Seal the body of a dry vacuum pump. Two iron half-shells, 198 mm long, meet on a horizontal plane, and an end plate is bolted across each end. Vacuum is inside and air outside; the exhaust end may reach 100 °C.

Datum: the joint plane, midway between the two shafts, at the front end face. Each end plate has a groove 4 wide and 2.3 deep. Its centreline is an oblong round both shafts, 174 wide and 104 high with full-radius ends. The lower shell's joint face has two straight grooves, 3.3 wide and 1.9 deep, at x = ±87, running the full length and out into the end grooves. All faces close metal to metal.

The corners where three castings meet must not leak. We build 1,500 pumps a year, with one set of seals in each.

Two O-rings and two loose cords would fit these grooves, but each cord would end against a ring, and those four ends are where three castings meet. I therefore mould everything as one piece: two oblong rings joined by two straight strips.

The rings are 3 mm cord. In a groove 2.3 deep they are squeezed by 0.7 / 3 = 23%. The strips are 2.5 mm cord, squeezed by 0.6 / 2.5 = 24%. Both fill a little under four fifths of their groove, which leaves room for the rubber to swell and expand.

The rings' centres lie 1.15 mm outside the end faces and the strips' centres 0.95 below the joint plane, so each cord rests in the middle of its groove's depth. The strips run on into the rings' centres, and the rubber is continuous at each corner.

Fluoroelastomer stands 100 °C and suits vacuum. The piece is pressed from a weighed charge in a heated mould.

The part in CadQuery (millimetres):

```python
"""Stator gasket. Two rings for the end plates, joined by two strips for the split line."""

import cadquery as cq

SPACING = 70
SHAFT_X = SPACING / 2
STAGE_W = (5, 8, 12, 19, 56)  # widths of the five pumping chambers along the shafts, from the front (exhaust) end
WALL_W = (15, 14, 14, 14, 41)  # the wall in front of each chamber
STATOR_L = sum(STAGE_W) + sum(WALL_W)
GASKET_R, GASKET_RING, GASKET_STRIP = 52, 3, 2.5
GROOVES = {2: (2.7, 1.5), 2.5: (3.3, 1.9), 3: (4, 2.3)}  # cord: width and depth


def oblong(r, y):
    """The outline at a distance r round both shafts."""
    return (
        cq.Workplane("XZ", origin=(0, y, 0))
        .moveTo(-SHAFT_X, -r)
        .lineTo(SHAFT_X, -r)
        .tangentArcPoint((SHAFT_X + r, 0), relative=False)
        .tangentArcPoint((SHAFT_X, r), relative=False)
        .lineTo(-SHAFT_X, r)
        .tangentArcPoint((-SHAFT_X - r, 0), relative=False)
        .tangentArcPoint((-SHAFT_X, -r), relative=False)
        .close()
    )


def make_cord(r, y, cord):
    """An O-ring laid along the oblong."""
    return (
        cq.Workplane("YZ", origin=(-SHAFT_X, y, -r))
        .circle(cord / 2)
        .sweep(oblong(r, y))
    )


out, down = GROOVES[GASKET_RING][1] / 2, GROOVES[GASKET_STRIP][1] / 2
strips = (
    cq.Workplane("XZ", origin=(0, -out, 0))
    .pushPoints([(s * (SHAFT_X + GASKET_R), -down) for s in (-1, 1)])
    .circle(GASKET_STRIP / 2)
    .extrude(-(STATOR_L + 2 * out))
)
gasket = (
    make_cord(GASKET_R, -out, GASKET_RING)
    .union(make_cord(GASKET_R, STATOR_L + out, GASKET_RING))
    .union(strips)
)

result = gasket
```
